Seat for a robot vacuum's lift-out dust bin, 60,000 a year. Datum: robot centre, floor, front −y.

Bin: x=−71 to 45, y=−41 to 31 at its rim, z=52 to 98.5, walls tapering in 0.6° downward. It drops in blind and must end against seals at its +x and +y sides.

Chassis bosses: (−18,18), (30,18), (70,26), tops z=35. Carry the fan: 54 across, axis y=2, z=72, starting at x=49.5, feet at (86,−23), (86,27), z=60. Duct: 34.8 across at x=−46, z=73, screw (−22,40.5), z=73. Tank-floor screw: (56,29), z=52. A sensor 10 wide views the bin's front at x=33, z=72 to 80.

Below, keep down the brush head's 5 mm hinge pins: x=−34 and 53, y=24, z=23. Stop its roof, z=44, after rising 4.2 at y=−27. Its throat, 70 × 25, comes up at (−15,−22.5). Bin and fan weigh about 0.5 kg.

Many neighbours meet here, so one ABS moulding holds them all in register. The tool is two-plate, parted under the floor.

A tray with 2 mm walls stands 3 clear of the bin up to z=80. Seven ribs bridge that gap. Their top 14 mm slope outward, so the bin finds its way in. On the −x and front sides the ribs reach about 0.5 further in at the foot, following the bin's taper, and so keep it up to its two seals.

The walls are open where fan and duct reach the bin, and the floor has a 76 × 31 hole for the throat. A shelf on the +x side carries the fan's bosses, with a slot for its lower rim. Three hollow legs go down to the chassis so that short screws reach.

Underneath, two keepers end 0.2 above the hinge pins, which also closes their saddles. Two pads at z=48.2 stop the rising head.

The part in CadQuery (millimetres):

```python
"""Bin cradle."""

import math
import cadquery as cq

DRAFT = 0.6  # upright walls lean by this much
WALL, THIN = 2.5, 2.0
BOSS_D, PILOT_D, CLEAR_D, PILOT_DEPTH = 6.2, 2.3, 3.2, 10  # for thread-forming screws 2.9
LOW_BOSS = 23
BRUSH_Y = -26
TUNNEL_Z = (10, 42)
HEAD_PIVOT, HEAD_SWING, HEAD_ARMS = (24, LOW_BOSS), (-1.7, 4.6), (-37, 56)  # the brush head floats from 1.5 below the floor to 4 above it
HEAD_PADS = (-60, 32)
THROAT_X = (-44, 14)
THROAT_Y = (-29, -16)
BIN_X, BIN_Y, BIN_Z, BIN_SENSOR_X = (-71, 45), (-41, 31), (52, 98.5), 33
CRADLE_Z, CRADLE_FOOT, CRADLE_SCREWS = 50, 35, [(-18, 18), (30, 18), (70, 26)]
FAN_AT, FAN_EAR_Z, FAN_SCREWS = (49.5, 2, 72), 60, [(86, -23), (86, 27)]
DUCT_X = -46
DUCT_Z = 73
DUCT_SCREWS = [(-22, 40.5), (-70, 148)]
TRAY_FRONT = (56, 29)


def about(centre, half):
    return centre - half, centre + half


def grown(span, by):
    return span[0] - by, span[1] + by


def lean(height, draft=DRAFT):
    """What a drafted wall loses over that height."""
    return abs(height) * math.tan(math.radians(draft))


def outline(u, v, r, level=0, inset=0):
    """A rectangle over the spans u and v, with corner radius r."""
    sketch = cq.Sketch().rect(u[1] - u[0] - 2 * inset, v[1] - v[0] - 2 * inset)
    if r:
        sketch = sketch.vertices().fillet(max(r - inset, 0.1)).reset()
    return sketch.moved(cq.Location(cq.Vector(sum(u) / 2, sum(v) / 2, level)))


def block(x, y, z, r=0, draft=DRAFT, copies=((0, 0, 0),)):
    """A pad or pocket. It runs from the first value of z to the second, and narrows that way by the draft."""
    start, end = z
    ends = [outline(x, y, r, level, inset) for level, inset in ((start, 0), (end, lean(end - start, draft)))]
    solid = cq.Workplane("XY").placeSketch(*ends).loft(ruled=True).val()
    return cq.Workplane("XY").pushPoints(copies).eachpoint(lambda at: solid.moved(at), True)


def box(x, y, z, r=0):
    """A block without draft."""
    return block(x, y, z, r, draft=0)


def pins(places, d, span):
    """Round posts or holes, d across at the first value of span and narrowing toward the second."""
    radii = [d / 2, d / 2 - lean(span[1] - span[0])][:: 1 if span[1] > span[0] else -1]
    cone = cq.Solid.makeCone(*radii, abs(span[1] - span[0]))
    return cq.Workplane("XY", origin=(0, 0, min(span))).pushPoints(places).eachpoint(lambda at: cone.moved(at), True)


def pilots(places, span):
    """Cored holes for the screws, from the mouth inward; they have the pilot's size in the middle of the grip."""
    return pins(places, PILOT_D + 0.1, span)


def bosses(body, places, root, tip):
    """Screw bosses on the body from root to tip, cored down to the wall."""
    return body.union(pins(places, BOSS_D + lean(tip - root), (root, tip))).cut(
        pilots(places, (tip, root + math.copysign(0.6, root - tip)))
    )


def ear(place, root, z, d=9):
    """A screw ear, running from its place to the root at the same x."""
    length = abs(place[1] - root[1])
    return (
        cq.Workplane("XY", origin=(place[0], (place[1] + root[1]) / 2, z[0]))
        .slot2D(length + d, d, 90)
        .extrude(z[1] - z[0])
    )


SADDLES = [(x + math.copysign(3.3, -x), HEAD_PIVOT[0], 0) for x in HEAD_ARMS]


def swung(y, z, angle):
    """How high a level face of the brush head stands at y, when the head has swung by that angle."""
    turn = math.radians(angle)
    return HEAD_PIVOT[1] + (z - HEAD_PIVOT[1]) / math.cos(turn) + (HEAD_PIVOT[0] - y) * math.tan(turn)


CRADLE_TOP, CRADLE_GAP, CRADLE_LEAD = 80, 3, 14

floor, reach = (CRADLE_Z, BIN_Z[0]), lean(BIN_Z[1] - BIN_Z[0])

# they slope out to the wall and lead the bin in; two sides hold it up to its seals
span, wall = (floor[1], CRADLE_TOP), CRADLE_GAP + 1
lead_in = (
    cq.Workplane("XY")
    .placeSketch(
        outline(grown(BIN_X, -0.5), grown(BIN_Y, -0.5), 2, CRADLE_TOP - CRADLE_LEAD),
        outline(grown(BIN_X, CRADLE_GAP), grown(BIN_Y, CRADLE_GAP), 2, CRADLE_TOP),
    )
    .loft(ruled=True)
)
ribs = (
    cq.Workplane("XY")
    .union(block((BIN_X[0] - wall, BIN_X[0] + reach), about(0, 1.1), span, copies=[(0, y, 0) for y in grown(BIN_Y, -14)]))
    .union(block(about(0, 1.1), (BIN_Y[0] - wall, BIN_Y[0] + reach), span, copies=[(x, 0, 0) for x in grown(BIN_X, -24)]))
    .union(block((BIN_X[1], BIN_X[1] + wall), about(BIN_Y[0] + 9, 1.1), span))
    .union(block(about(0, 1.1), (BIN_Y[1], BIN_Y[1] + wall), span, copies=[(x, 0, 0) for x in (-18, 32)]))
    .cut(lead_in)
)

part = (
    block(grown(BIN_X, CRADLE_GAP + THIN), grown(BIN_Y, CRADLE_GAP + THIN), (CRADLE_Z, CRADLE_TOP), 9)
    .union(box((BIN_X[1] - 8, 96), grown(BIN_Y, 2), floor, 4))
    .union(pins(CRADLE_SCREWS, 11.4, (CRADLE_Z, CRADLE_FOOT)))
    .union(ear(DUCT_SCREWS[0], (DUCT_SCREWS[0][0], BIN_Y[1]), floor))
    .cut(block(grown(BIN_X, CRADLE_GAP), grown(BIN_Y, CRADLE_GAP), (CRADLE_TOP, floor[1]), 7))
    .union(ribs)
)

# underneath: keepers over the brush head's pins, its upper stops, and the boss for the water tank's floor
stop_z = swung(BRUSH_Y - 1, TUNNEL_Z[1] + THIN, HEAD_SWING[1])
part = (
    part.union(block(about(0, 1.5), about(0, 3.2), (CRADLE_Z, HEAD_PIVOT[1] + 2.7), copies=SADDLES))
    .union(block(about(0, 4), about(BRUSH_Y, 1), (CRADLE_Z, stop_z), copies=[(x, 0, 0) for x in HEAD_PADS]))
    .union(pins([TRAY_FRONT], BOSS_D, (CRADLE_Z, floor[1] - PILOT_DEPTH - THIN)))
    .cut(pilots([TRAY_FRONT], (floor[1], floor[1] - PILOT_DEPTH)))
    .cut(pins(CRADLE_SCREWS, 7.6, (floor[1], CRADLE_FOOT + WALL)))
    .cut(
        cq.Workplane("XY", origin=(0, 0, CRADLE_FOOT))
        .pushPoints(CRADLE_SCREWS)
        .circle(CLEAR_D / 2)
        .extrude(CRADLE_Z - CRADLE_FOOT)
    )
)
part = bosses(part, FAN_SCREWS, floor[1], FAN_EAR_Z)
part = bosses(part, DUCT_SCREWS[:1], floor[1], DUCT_Z)
part = (
    part.cut(box(grown(THROAT_X, 9), grown(THROAT_Y, 9), floor, 10))
    .cut(box((FAN_AT[0] - 0.5, FAN_AT[0] + 23), about(FAN_AT[1], 18.6), floor, 2))
    .cut(block(about(BIN_X[1] + 2, 6), (FAN_AT[1] - 28, BIN_Y[1] + 8), (CRADLE_TOP, floor[1])))
    .cut(block(about(DUCT_X, 19.5), about(BIN_Y[1] + 2, 6), (CRADLE_TOP, floor[1])))
    .cut(block(about(BIN_SENSOR_X, 5.1), about(BIN_Y[0] - 3, 4), (CRADLE_TOP, CRADLE_TOP - 8)))
)

result = part
```
